Design the left cheek of a drone's camera mount. It joins floor to roof, 23.9 mm apart, and takes the knocks beside the lens. Datum: its inner face, with y to the tail from the craft's centre and height from the floor.

M2 screws enter from below at y -45 and -37 and from above at y -41, all 2.5 mm outside the inner face. A bumper's cheek begins 5.5 mm outside that face.

The camera pivots at y -41, height 12. Its screw passes through a soft insert pushed in from the inside, and a 5 mm washer comes down on the insert 1.6 mm outside the inner face. The insert needs a window with corners (-49, 9.2), (-38.2, 9.2), (-38.2, 14.8), (-42.5, 17.5) and (-49, 12), radius 1.6. Two small inserts need ovals of 6 x 3.4 at (-33, 19) and (-40.5, 6).

A crash can put 50 N straight on the front edge. 500 a year, and light.

Three screws enter through the edges, so the edges must hold threads. A 5 mm rim leaves 1.5 mm on each side of an M2 thread and stays inside the bumper's cheek. The material is aluminium 7075-T6, milled and tapped, then anodised black.

Only the rim needs that thickness. Behind it the plate is milled down to a 1.4 mm web, so the washer, 1.6 mm out, presses on the insert and not on metal. The recess is open to the rear, where nothing strikes. The lower and upper rims are 3.5 mm high, which is the length of thread.

For the crash, 50 N on the front edge at 13.5 mm height pulls the front screw with 50 x 13.5 / 8 = 84 N, even if the roof gives no help. The front edge reaches y -55 and slopes back above and below, with a 1.6 mm bevel on its outer corner.

The part in OpenSCAD (millimetres):

```openscad
// Left side plate, lying on its inner face: x is the craft's y, y the height from the mount's floor, z points outward.

$fn = 96;
eps = 0.01;

ARM_T = 3.5;
PLATE_T = 2.4;
BAY_H = 18;  // between middle plate and deck
FOOT_H = 8;  // ground to the arms' undersides, which are level with the mount's floor
Z_ARM = FOOT_H;
Z_MIDDLE = Z_ARM + ARM_T;
Z_BAY = Z_MIDDLE + PLATE_T;
Z_DECK = Z_BAY + BAY_H;
NOSE_H = Z_DECK - Z_ARM;
M2 = 2;
POST_X = 12.5;
CAGE_TOP_Y = -41;
CAGE_FRONT_Y = -45;
CAGE_REAR_Y = -37;
CAGE_GAP = 20;
CAGE_T = 5;
CAGE_WEB = 1.4;
CAGE_BEVEL = 1.6;
CAGE_PROFILE = [
    [-51, 0, 1.5], [-34, 0, 0], [-34, 8, 2.2], [-28, 17, 2], [-28, 22.5, 2],
    [-35, 22.5, 2.2], [-37, NOSE_H, 1], [-46.5, NOSE_H, 1.5], [-55, 13.5, 2], [-55, 5.5, 2]
];
CAGE_RECESS = [
    [-49.5, 3.5, 1.6], [-25, 3.5, 0], [-25, 26, 0], [-38, 26, 0],
    [-38, 20.4, 1], [-45.5, 20.4, 1.6], [-52, 12.5, 1.6], [-52, 6.5, 1.6]
];
PIVOT_Y = -41;
PIVOT_H = 12;
INSERT_PLAN = [[-8, -2.8, 1.6], [2.8, -2.8, 1.6], [2.8, 2.8, 1.6], [-1.5, 5.5, 1.6], [-8, 0, 1.6]];  // about the pivot
OVALS = [[-33, 19], [-40.5, 6]];
OVAL_SIZE = [6, 3.4];

function unit(v) = v / norm(v);

// The arc that rounds corner p = [x, y, radius] between its neighbours
function corner(before, p, after) =
    let (at = [p[0], p[1]])
    p[2] == 0 ? [at] :
    let (
        back = unit([before[0], before[1]] - at),
        on = unit([after[0], after[1]] - at),
        half = acos(back * on) / 2,
        centre = at + unit(back + on) * p[2] / sin(half),
        spoke = at + back * p[2] / tan(half) - centre,
        start = atan2(spoke[1], spoke[0]),
        turn = sign(cross(on, back)) * (180 - 2 * half),
        steps = ceil($fn * abs(turn) / 360)
    )
    [for (i = [0:steps]) let (a = start + turn * i / steps) centre + p[2] * [cos(a), sin(a)]];

// A face through corners [x, y, radius]: straight sides, joined by arcs.
module outline(points) {
    n = len(points);
    polygon([
        for (i = [0:n - 1])
            each corner(points[(i + n - 1) % n], points[i], points[(i + 1) % n])
    ]);
}

module slot(size) {
    hull()
        for (side = [-1, 1])
            translate([side * (size[0] - size[1]) / 2, 0])
                circle(d = size[1]);
}

CAGE_TAPS = [[CAGE_FRONT_Y, 0, 1], [CAGE_REAR_Y, 0, 1], [CAGE_TOP_Y, NOSE_H, -1]];  // y, face, way in
CAGE_LUG = 3.5;  // length of thread

// Bevels the outer edge along the side from a to b
module bevel(a, b) {
    translate([a[0], a[1], CAGE_T])
        rotate([90, 0, atan2(b[1] - a[1], b[0] - a[0]) + 90])
            linear_extrude(height = 50, center = true)
                polygon([[-1, -CAGE_BEVEL - 1], [CAGE_BEVEL + 1, 1], [-1, 1]]);
}

module side_plate_left() {
    n = len(CAGE_PROFILE);
    difference() {
        linear_extrude(height = CAGE_T)
            outline(CAGE_PROFILE);

        translate([0, 0, CAGE_WEB])
            linear_extrude(height = CAGE_T)
                outline(CAGE_RECESS);

        for (i = [n - 3:n - 1])
            bevel(CAGE_PROFILE[i], CAGE_PROFILE[(i + 1) % n]);

        translate([0, 0, -eps])
            linear_extrude(height = CAGE_T + 2 * eps) {
                translate([PIVOT_Y, PIVOT_H])
                    outline(INSERT_PLAN);
                for (at = OVALS)
                    translate(at)
                        slot(OVAL_SIZE);
            }

        for (tap = CAGE_TAPS)
            translate([tap[0], tap[1] - tap[2] * eps, POST_X - CAGE_GAP / 2])
                rotate([-90 * tap[2], 0, 0])
                    cylinder(d = M2, h = CAGE_LUG + 0.5 + eps);
    }
}

side_plate_left();
```
